Behind the head of a travelling robot axis sits a motor with its plugs. It needs a housing that keeps fingers off and carries the end of a cable chain.

Datum: back of the slide housing, 100 wide, and underside of its top cap (mm).
- Motor: 57 square, centred 35 below the cap, reaching 77 behind. Its mounting plate reaches 74 down, but only 6 behind.
- The top cap overhangs 41 behind. M3 screws come down through it at 38 left and right, 10 and 33 behind.
- The chain's bracket is screwed to the rear with two M3, 16 down, at 5 left and 15 right. It pulls with a few newtons.
- Three leads enter from the rear through a 16 mm bush, 35 left and 40 down. Their plugs, 13 deep, stick to the left inner wall.
- The chain passes 89 behind, the beam 89 down.

The motor gets warm. 600 a year.

Motor, plugs and leads need a light tray that is open toward the housing. It is laser-cut from 1.5 mm 5052-H32 as a cross and bent up; this alloy takes the 1.5 mm inner radius.

The tray is 84 deep, 76 high and 100 wide. That leaves 5.5 behind the motor, 5 to the chain and 13 to the beam. Beside the motor there are 20 to each wall, enough for the 13 mm plugs.

Threads in 1.5 mm sheet would strip, so press nuts take the M3 screws: four under the top, two in the rear. Their 4.2 holes are drilled after bending, which keeps them true to the top cap and the bracket.

The floor stops 8 short of the housing, 2 clear of the mounting plate. The usual test finger, 12 thick, does not pass there. A floor that stopped 24 short would let in more air, but would not keep fingers off: 18 would stay open behind the plate and 24 beside it, and the warm motor is only 12.5 above the tray's underside. Three rows of 4 mm holes, laser-cut along the floor's front edge, let the air in. As there is no opening at the top, the motor's temperature is to be tested, with this floor.

The part in build123d (millimetres):

```python
"""Motor box. A tray that is open toward the housing; y = 0 is that edge, z = 0 its top."""

from build123d import *

DOWN = (0, 0, -1)
FRONT = (0, -1, 0)
CLINCH_HOLE = {3: 4.2, 4: 5.4}  # for press nuts and standoffs
Z_HALF_W = 50
BOX_D = 84
BOX_H = 76
BOX_T = 1.5
BOX_HOLE = (-35, -40, 16)
BOX_VENT = 8  # the floor of the box stops short of the housing, too narrow for a finger and 2 clear of the motor's plate
BOX_AIR = [(6 * k, y) for k in range(-7, 8) for y in (12, 18, 24)]  # 4 mm holes in the floor
BOX_SCREWS = [(x, y) for x in (-38, 38) for y in (10, 33)]
BRACKET_SCREWS = [(-5, -16), (15, -16)]


def aim(point, way):
    """A place at point, with its z along way."""
    return Plane(Vector(*point), z_dir=way).location


def level(points, z):
    return [(x, y, z) for x, y in points]


def outline(points):
    """A polygon; a third number rounds that corner."""
    with BuildSketch() as shape:
        Polygon([p[:2] for p in points], align=None)
        for x, y, radius in (p for p in points if len(p) == 3):
            fillet(shape.vertices().sort_by_distance((x, y, 0))[0], radius)
    return shape.sketch


def block(x0, x1, y0, y1, z0, z1, mode=Mode.ADD):
    with Locations(((x0 + x1) / 2, (y0 + y1) / 2, (z0 + z1) / 2)):
        Box(abs(x1 - x0), abs(y1 - y0), abs(z1 - z0), mode=mode)


def prism(sketch, start, end, plane=Plane.XY, mode=Mode.ADD):
    extrude(plane.offset(start) * sketch, end - start, dir=plane.z_dir, mode=mode)


def pegs(points, way, d, length, mode=Mode.ADD):
    with Locations(*[aim(p, way) for p in points]):
        Cylinder(d / 2, length, align=(Align.CENTER, Align.CENTER, Align.MIN), mode=mode)


def holes(points, way, d, depth):
    pegs(points, way, d, depth, Mode.SUBTRACT)


t, r, half = BOX_T, BOX_T, Z_HALF_W
leg = [(0, 0), (BOX_D, 0, r + t), (BOX_D, -10), (BOX_D - t, -10), (BOX_D - t, -t, r), (0, -t)]
inset = r + t
with BuildPart() as box:
    block(inset - half, half - inset, BOX_D - t, BOX_D, inset - BOX_H, -inset)
    prism(outline(leg), inset - half, half - inset, Plane.YZ)
    prism(outline([(max(y, BOX_VENT), -BOX_H - z, *c) for y, z, *c in leg]), inset - half, half - inset, Plane.YZ)
    for k in (-1, 1):
        prism(outline([(k * (half + z), y, *c) for y, z, *c in leg]), inset - BOX_H, -inset)
    holes(level(BOX_SCREWS, 0), DOWN, CLINCH_HOLE[3], t)
    holes([(x, BOX_D, z) for x, z in BRACKET_SCREWS], FRONT, CLINCH_HOLE[3], t)
    holes([(BOX_HOLE[0], BOX_D, BOX_HOLE[1])], FRONT, BOX_HOLE[2], t)
    holes(level(BOX_AIR, t - BOX_H), DOWN, 4, t)

result = box.part
```
